- One tine of a fork that lifts powder bags off a roller conveyor.
- It hangs in a 12.5 mm hole through a bar 25 mm thick. Datum: the bar's top face at the hole.
- The gripper's centreline lies 215 mm from the hole; the finger should end about 20 mm short of it.
- The bag rests about 90 mm below the datum. Height must be adjustable by 10 mm up or down, to level the row.
- It passes between 42 mm rollers at 70 mm pitch.
- Load: up to 150 N, centred 118 mm from the hole's axis.
- Abrasive, sometimes damp powder; nothing may snag the bag.
- 1,920 a year.

An L-shaped rod does the whole job: one leg hangs in the bar, the other slides under the bag. Cold-drawn 304 rod resists damp powder without paint that would rub off.

The rod is 11 mm, so it passes the 28 mm gap with 8.5 mm on each side. An M12 thread is rolled onto it, which raises the crests instead of cutting the roots. Rolling needs a blank just under the pitch diameter of 10.86 mm, so the top 95 mm are first ground to 10.8; straight on 11 mm rod the thread would come out too thick for its nuts. The thread's root just below the bar is the weakest section: 150 x 118 / 94 mm³ = 190 MPa, which cold-drawn rod bears.

The thread is 95 mm long. With a nut above and below the bar, the finger can rise by 13 mm or drop by 35. It ends 25 mm before the bend, so the bending tool grips plain rod.

The upright leg is 142 mm and the lower one 195, measured to the corner, with a bend of 22 mm radius at the centreline. At nearly 2,000 a year, a simple bending stop keeps them alike.

A square-cut edge at the lower leg's end can catch or slit a bag as the finger slides under it, so that edge is rounded to a radius of 3 mm while the rod is still straight.

The part in build123d (millimetres):

```python
"""Finger. Cold-drawn rod with a rolled thread; two nuts set its height.

z = 0 is the rod's top end, which stands 46 mm above the bar's top face at the middle setting; x runs toward the gripper's centreline.
"""

from build123d import *

FINGER_D = 11
FINGER_DROP = 142
FINGER_REACH = 195
FINGER_R = 22
FINGER_THREAD = 95
FINGER_TIP_R = 3  # on the lower leg's end, so that it doesn't catch or slit a bag
CENTRE = [(0, 0)]


def rounds(d, z0, z1, at=CENTRE, mode=Mode.ADD):
    with Locations(*[(x, y, (z0 + z1) / 2) for x, y in at]):
        Cylinder(d / 2, abs(z1 - z0), mode=mode)


with BuildPart() as finger:
    with BuildLine(Plane.XZ):
        FilletPolyline((0, 0), (0, -FINGER_DROP), (FINGER_REACH, -FINGER_DROP), radius=FINGER_R)
    with BuildSketch():
        Circle(FINGER_D / 2)
    sweep()
    fillet(finger.edges().group_by(Axis.X)[-1], FINGER_TIP_R)
    rounds(12, 0, -FINGER_THREAD)

result = finger.part
```
